- Purpose: an air-driven soft pad that squeezes a long film blister flat, then lets it fill again.
- Datum: the air port in the face of a spigot; x right, z up, y toward the film.
- Base outline: (-8.5,17), (8.5,17), (8.5,2), (5.5,-23), (-5.5,-23), with 3.5 corner radii.
- The spigot has that outline drawn in by 0.4 and stands 1.2 high on a flat floor.
- A clamping plate lies from y = 1 to y = 3. Its window is the base outline drawn in by 0.3.
- The film's anvil is at y = 4. A slot 6 wide runs up its middle from z = -35 to z = 15.5, through which a beater strikes the film. At rest nothing may stand past the plate's front.
- Air: 1.4 bar, vented between strokes. The pad must seal at the spigot without adhesive.
- It should press from the middle outward, so that no liquid is trapped.
- Room round the spigot: 2.9 mm or more to the walls. Above it the floor ends after 1.6 mm, at the pocket of a moving blade, which stands 1.9 mm from the spigot.
- 1,500 a year.

A flat skin would have to stretch all its way to the anvil, and would press least at the edge. So this is a hat with spare skin: a roll, 1.5 mm wide and 1 mm high, runs round a sunken crown. The middle stands at y = 2 and the roll at y = 3, flush with the plate. Under air the roll unrolls and lays the skin down from the middle outward. Over the anvil's slot only the film's own tension resists the air: it sags there and may keep some liquid back, so the first pads must be tried for what stays behind.

Soft silicone of Shore 30 A with a 0.5 mm skin bends easily. The crown is the base outline drawn in by 0.5, which leaves 0.2 mm to the plate's window. At 1.4 bar about 496 mm² push with 69 N.

For the seal, a bead 1.5 wide and 1.2 high is stretched by 0.1 mm a side over the spigot. Flange and bead are 2.6 thick in a space of 2.2, so the plate squeezes them by 0.4. The rim then spreads from 1.5 to about 1.8 wide (1.5 × 2.6 / 2.2). That leaves only about 0.1 mm to the blade above, which must be seen to run free. Compression moulding, parted behind the flange, forms bead and hollow on the core.

CAD program (FreeCAD, mm):

```python
"""Lysis bladder, about the air port: x is the brief's x, y is its z, and z points away from the film, against its y."""

import math
import FreeCAD as App
import Part
from FreeCAD import Vector

FIT_Z = 124
FIT_PITCH = 9
RESERVOIRS = [(k - 5.5) * FIT_PITCH for k in range(12)]
FOLD_Z = FIT_Z - 3
station = lambda along, down: (RESERVOIRS[0] + along, FOLD_Z - down)
LYSIS = [station(*p) for p in ((-6.5, 12), (10.5, 12), (10.5, 27), (7.5, 52), (-3.5, 52))]
LYSIS_PORT = station(2, 29)
FLANGE_T = 1.4
CROWN_H = 2
SKIN_T = 0.5
ROLL_H = 1
ROLL_W = 1.5
ROLL_R = 0.7
BEAD_W = 1.5
BEAD_H = 1.2


def outline(corners, r, by, z=0):
    """A wire at height z from clockwise corners (u, v), rounded to r and then grown by an offset."""
    points = [Vector(u, v, z) for u, v in corners]
    arcs = []
    for k, corner in enumerate(points):
        back = (points[k - 1] - corner).normalize()
        ahead = (points[(k + 1) % len(points)] - corner).normalize()
        inward = back + ahead
        centre = corner + inward * (r / back.cross(ahead).Length)
        # outward normals of the sides before and after the corner
        before = Vector(back.y, -back.x, 0)
        after = Vector(-ahead.y, ahead.x, 0)
        middle = (before + after).normalize()
        arcs.append([centre + n * (r + by) for n in (before, middle, after)])
    edges = []
    for k, arc in enumerate(arcs):
        edges.append(Part.Arc(*arc).toShape())
        edges.append(Part.LineSegment(arc[2], arcs[(k + 1) % len(arcs)][0]).toShape())
    return Part.Wire(edges)


LYSIS_SHAPE = [(x - LYSIS_PORT[0], z - LYSIS_PORT[1]) for x, z in LYSIS]


def lysis_outline(grow, z=0):
    return outline(LYSIS_SHAPE, 3.5, grow - 0.5, z)


def slab(grow, height):
    return Part.Face(lysis_outline(grow)).extrude(Vector(0, 0, height))


def crown(inset, roll):
    """A bladder's outside from its seat down."""
    bottom = inset - CROWN_H - roll
    body = slab(-inset, bottom)
    lip = inset * math.tan(math.pi / 8) - ROLL_W
    # the recess narrows upwards at 45 degrees
    recess = Part.makeLoft([lysis_outline(lip, bottom), lysis_outline(lip - roll, bottom + roll)], True, True)
    body = body.cut(recess)
    rim = [e for e in body.Edges if all(abs(v.Z - bottom) < 1e-5 for v in e.Vertexes)]
    return body.makeFillet(ROLL_R - inset, rim)


roll = ROLL_H
skin = SKIN_T
flange = 1.5  # the width of the bladder's rim round its crown

hat = crown(0, roll).fuse(slab(flange, -FLANGE_T)).removeSplitter()
hat = hat.cut(crown(skin, roll))
bead = slab(flange, BEAD_H).cut(slab(flange - BEAD_W, BEAD_H))
hat = hat.fuse(bead).removeSplitter()

result = hat
Part.show(result)
```
